The last gear of a robot's track drive turns a hollow axle of 35 through a 6 x 6 x 18 key, with 17 N m in steady work and 45 N m at peak. It meshes with an idler of 23 teeth, module 2 and 20 degrees, 57 mm away, which turns in the opposite sense at 34/23 of its speed; measured from the case's parting plane the idler's teeth span 0.6 to 11.6, a thrust washer ends at 0.5, the case wall stands at 12, and beyond it the gear may use a bore of 56 up to a circlip at 38.5. The case is filled with EP grease, and 20 gears are made a year.

The centre distance and ratio fix 34 teeth. At 45 N m they carry 45/0.034 = 1,324 N. Contact stress with the idler is about 190 x 2.5 x √(1,324/(11 x 46) x 1.68) = 1,000 MPa, too much for plain heat-treated steel. I use 16MnCr5, turned, hobbed, broached, case-hardened and ground.

The teeth span 0.6 to 11.6, the idler's full width, and clear the case wall by 0.4.

A hub of 46 runs on to 38.5, where the circlip stops it. The thrust washer holds the other end, so the gear needs no screw. The hub clears the 56 bore by 5 all round.

The bore is 35.06, which slides over the axle. One keyway is enough: 2,570 N on 12 x 2.7 mm of key flank gives 79 MPa.

CAD program (build123d, mm):

```python
"""Track gear."""

import math
from build123d import *

PULLEY_END = 118
AXLE_D = 35
AXLE_BEARINGS = (40, 77)
CIRCLIPS = (AXLE_BEARINGS[0] - 1.5, PULLEY_END + 0.1)
MODULE = 2
WHEEL_TEETH = 34
BACKLASH = 0.1
GEAR_X = 0.6
GEAR_END = 11.6
CUT = Mode.SUBTRACT


def polar(r, angle, about=(0, 0)):
    return about[0] + r * math.cos(math.radians(angle)), about[1] + r * math.sin(math.radians(angle))


def frame_of(axis, point, level, way=1):
    """A frame on the axis named through the point (its two other coordinates), with z along the axis or against it."""
    u, v = point
    origin, x_dir, z_dir = {"x": ((level, u, v), (0, 1, 0), (way, 0, 0)), "y": ((u, level, v), (1, 0, 0), (0, way, 0)), "z": ((u, v, level), (1, 0, 0), (0, 0, way))}[axis]
    return Plane(origin, x_dir, z_dir).location


def outline(points):
    """A polygon; a third number rounds that corner."""
    with BuildSketch() as sketch:
        flat = [p[:2] for p in points]
        turn = sum(a[0] * b[1] - a[1] * b[0] for a, b in zip(flat, flat[1:] + flat[:1]))
        Polygon(*(flat if turn > 0 else flat[::-1]), align=None)
        for p in points:
            if len(p) > 2:
                fillet(sketch.vertices().sort_by_distance((*p[:2], 0))[0], p[2])
    return sketch.sketch


def pad(width, height, r=0, at=(0, 0)):
    with BuildSketch() as sketch:
        with Locations(at):
            RectangleRounded(width, height, r) if r else Rectangle(width, height)
    return sketch.sketch


def prism(sketch, start, end, axis="z", mode=Mode.ADD):
    way = -1 if axis == "y" else 1
    extrude(frame_of(axis, (0, 0), start, way) * sketch, end - start, dir=[float(axis == a) for a in "xyz"], mode=mode)


def section(start, outer, inner=(), edge=0.5):
    """Half the section of a turned piece from its steps (diameter, up to z), with lead-in chamfers on all outer corners."""
    def stairs(steps):
        levels = [start] + [z for _, z in steps]
        return [(d / 2, z) for (d, _), pair in zip(steps, zip(levels, levels[1:])) for z in pair]

    loop, points = stairs(outer) + stairs(inner or [(0, outer[-1][1])])[::-1], []
    for before, here, after in zip(loop[-1:] + loop, loop, loop[1:] + loop[:1]):
        back, on = Vector(before) - Vector(here), Vector(after) - Vector(here)
        if edge and here[0] and on.cross(back).Z > 0 and min(back.length, on.length) > 2 * edge:
            points += [tuple(Vector(here) + way.normalized() * edge)[:2] for way in (back, on)]
        else:
            points.append(here)
    return Plane.XZ * outline(points)


def gear(module, teeth):
    """Involute spur teeth of 20 degrees, the first on +x."""
    pitch = module * teeth / 2
    base, root, tip = pitch * math.cos(math.radians(20)), pitch - 1.25 * module, pitch + 1.05 * module
    involute = lambda r: math.sqrt((r / base) ** 2 - 1) - math.acos(base / r)
    half = lambda r: math.degrees((math.pi * module / 2 - BACKLASH) / (2 * pitch) + involute(pitch) - involute(max(r, base)))
    radii = [root + (tip - root) * k / 5 for k in range(6)]
    edges, step = [], 360 / teeth
    for mid in (k * step for k in range(teeth)):
        edges += [Edge.make_spline([Vector(polar(r, mid + flank * half(r))) for r in radii]) for flank in (-1, 1)]
        edges.append(Edge.make_three_point_arc(*[polar(tip, mid + s * half(tip)) for s in (-1, 0, 1)]))
        edges.append(Edge.make_line(polar(root, mid + half(root)), polar(root, mid + step - half(root))))
    return Wire(edges)


def cut_teeth(module, teeth, start, end):
    prism(Face(Wire.make_circle(module * teeth), [gear(module, teeth)]), start, end, mode=CUT)


def key_floor(shaft_d, width=6):
    return shaft_d / 2 - (width + 1) / 2


def keyway_top(bore, width=6):
    return key_floor(bore, width) + width + 0.3


def keyway(bore, start, end, width=6, sides=(1,)):
    """DIN 6885 keyways on the +x side of a bore, or on both."""
    top = keyway_top(bore, width)
    for side in sides:
        prism(pad(top, width, at=(side * top / 2, 0)), start, end, mode=CUT)


bore = AXLE_D + 0.06
hub_d = 46
hub_end = CIRCLIPS[0]
keys = (1,)

with BuildPart() as wheel:
    revolve(section(GEAR_X, [(MODULE * (WHEEL_TEETH + 2), GEAR_END), (hub_d, hub_end)], [(bore, hub_end)]))
    cut_teeth(MODULE, WHEEL_TEETH, GEAR_X, GEAR_END)
    keyway(bore, GEAR_X, hub_end, sides=keys)

result = wheel.part
```
